- First reduction in a toy's wheel drive: it takes the motion round a right angle, 2.4 to 1, and hands it on to a spur gear.
- Datum: the motor's axis, which crosses this gear's axis squarely. x runs along the gear's own axis.
- Motor pinion: 10 teeth, module 0.5, 6.25 mm over the tips. It reaches from 4 to 9 mm from the gear's axis.
- Next gear: 28 teeth, module 0.5, 14.65 mm over the tips. It lies at x = −1.7 to 0.3, with its axis 9.42 mm away, and needs 2.8 to 1.
- The gear turns on a fixed 2 mm steel pin, between faces at x = −4.7 and 0.8.
- Motor: 7,500 rpm, 0.9 mN·m at most. Wheels may be held for a second.
- Greased, in a closed case.
- 200,000 a year.

Both ratios fix the teeth: 24 on the face for the motor and 10 on a spur pinion for the next gear. Moulding them as one piece saves a joint between them, and acetal runs on the steel pin without a bush. The bore is 2.12 mm.

The face teeth lie between radii 5.8 and 6.8 mm, inside the motor pinion's reach. They are 1.1 mm high, from x = −3.3 to −2.2, which leaves about 0.2 mm at tips and roots. They also end 0.5 mm short of the next gear, whose rim passes over them. The teeth's roots widen outward, as their spacing does.

Behind them is a disc 1.2 mm thick. The pinion runs on to x = 0.6, past the next gear's face, and its teeth are shifted outward by 0.3 module for thicker roots. At most it passes on 0.9 × 2.4 / 2.5 = 0.9 N, which is little for module 0.5. End play between the case's faces is 0.2 mm each way. Toward the motor pinion the teeth touch first, after 0.175 mm, but under load they push the gear the other way.

CAD program (CadQuery, mm):

```python
"""Crown gear, about z. Its z is the x of the brief, with zero on the motor's axis."""

import math
import cadquery as cq

GEAR_BORE_D = 2.12
MODULE = 0.5
PINION_TEETH = 10
CROWN_TEETH = 24
SHIFT = 0.3
BACKLASH = 0.08
CROWN_GEAR_X = (-4.5, -3.3, -2.2, 0.6)
CROWN_TOOTH = [(5.8, 1.05, 0.3), (6.8, 1.45, 0.2)]  # radius, width at root and tip


def tan(degrees):
    return math.tan(math.radians(degrees))


def polar(r, degrees):
    return r * math.cos(math.radians(degrees)), r * math.sin(math.radians(degrees))


def gear_profile(teeth, shift, z):
    """Involute teeth of 20 degrees about the z axis, one of them along +x."""
    pitch = MODULE * teeth / 2
    base, root, tip = pitch * math.cos(math.radians(20)), pitch + MODULE * (shift - 1.25), pitch + MODULE * (shift + 0.95)

    def involute(r):
        angle = math.acos(min(base / r, 1))
        return math.tan(angle) - angle

    def flank(r, middle, side):
        half = (MODULE * (math.pi / 2 + 2 * shift * tan(20)) - BACKLASH) / (2 * pitch) + involute(pitch) - involute(r)
        return polar(r, middle + side * math.degrees(half))

    start = max(base, root)
    halfway = (start + tip) / 2
    profile = cq.Workplane("XY", origin=(0, 0, z)).moveTo(*flank(root, 0, -1))
    for k in range(teeth):
        middle = 360 * k / teeth
        if k > 0:
            profile = profile.lineTo(*flank(root, middle, -1))
        if start > root:
            profile = profile.lineTo(*flank(start, middle, -1))
        profile = (
            profile.threePointArc(flank(halfway, middle, -1), flank(tip, middle, -1))
            .lineTo(*flank(tip, middle, 1))
            .threePointArc(flank(halfway, middle, 1), flank(start, middle, 1))
        )
        if start > root:
            profile = profile.lineTo(*flank(root, middle, 1))
    return profile.close()


back, roots, tips, end = CROWN_GEAR_X
(r0, root0, tip0), (r1, root1, tip1) = CROWN_TOOTH
tooth = (
    cq.Workplane("YZ", origin=(r0, 0, 0))
    .polyline([(-root0 / 2, roots - 0.05), (root0 / 2, roots - 0.05), (tip0 / 2, tips), (-tip0 / 2, tips)])
    .close()
    .workplane(offset=r1 - r0)
    .polyline([(-root1 / 2, roots - 0.05), (root1 / 2, roots - 0.05), (tip1 / 2, tips), (-tip1 / 2, tips)])
    .close()
    .loft(ruled=True)
)

gear = cq.Workplane("XY", origin=(0, 0, back)).circle(r1 + 0.1).extrude(roots - back)
for k in range(CROWN_TEETH):
    gear = gear.union(tooth.rotate((0, 0, 0), (0, 0, 1), (k + 0.5) * 360 / CROWN_TEETH))
gear = gear.union(gear_profile(PINION_TEETH, SHIFT, roots).extrude(end - roots))

result = gear.faces("<Z").workplane(origin=(0, 0, 0)).hole(GEAR_BORE_D)
```
